A 4 mm rubber supply cord enters a small appliance, and a tug on it must not reach the plug inside. Please design the piece that holds it down. The housing offers two bosses, 4.8 mm across and 11 mm apart, with 1.75 mm pilot holes. The cord runs midway between them, at right angles to the line that joins them. Take the bosses' end faces as the datum: a 1 mm wide ridge in the housing lies 3.2 mm behind them, on the far side of the cord. The grip has to last for years without being retightened. A separate rope takes any fall, so only hand tugs count here. We need 100,000 a year.

The ridge and the boss faces leave 3.2 mm for a 4 mm cord. A flat plate screwed down on the bosses therefore squeezes it by a fifth, and needs no shaped jaw of its own.

The squeeze is permanent, so I choose glass-filled nylon, PA6-GF30, which creeps less than plain ABS. The plate is 18 x 7 x 2 mm, moulded in a simple two-plate tool and gated at one side. Two 2.5 mm holes, 11 mm apart, clear the 2.2 mm thread-forming screws that suit the pilot holes. At least 2.25 mm of material is left round each hole. The corners are rounded to 2 mm. Both faces are flat, so it can go in either way up.

CAD program (CadQuery, mm):

```python
"""Cord clamp."""

import cadquery as cq

SMALL_CLEAR_D = 2.5
GRIP_X = 5.5
GRIP_T = 2

result = (
    cq.Workplane("XY")
    .box(2 * GRIP_X + 7, 7, GRIP_T, centered=(True, True, False))
    .translate((0, 0, -GRIP_T))
    .edges("|Z")
    .fillet(2)
    .faces(">Z")
    .workplane(origin=(0, 0, 0))
    .pushPoints([(s * GRIP_X, 0) for s in (-1, 1)])
    .hole(SMALL_CLEAR_D)
)
```
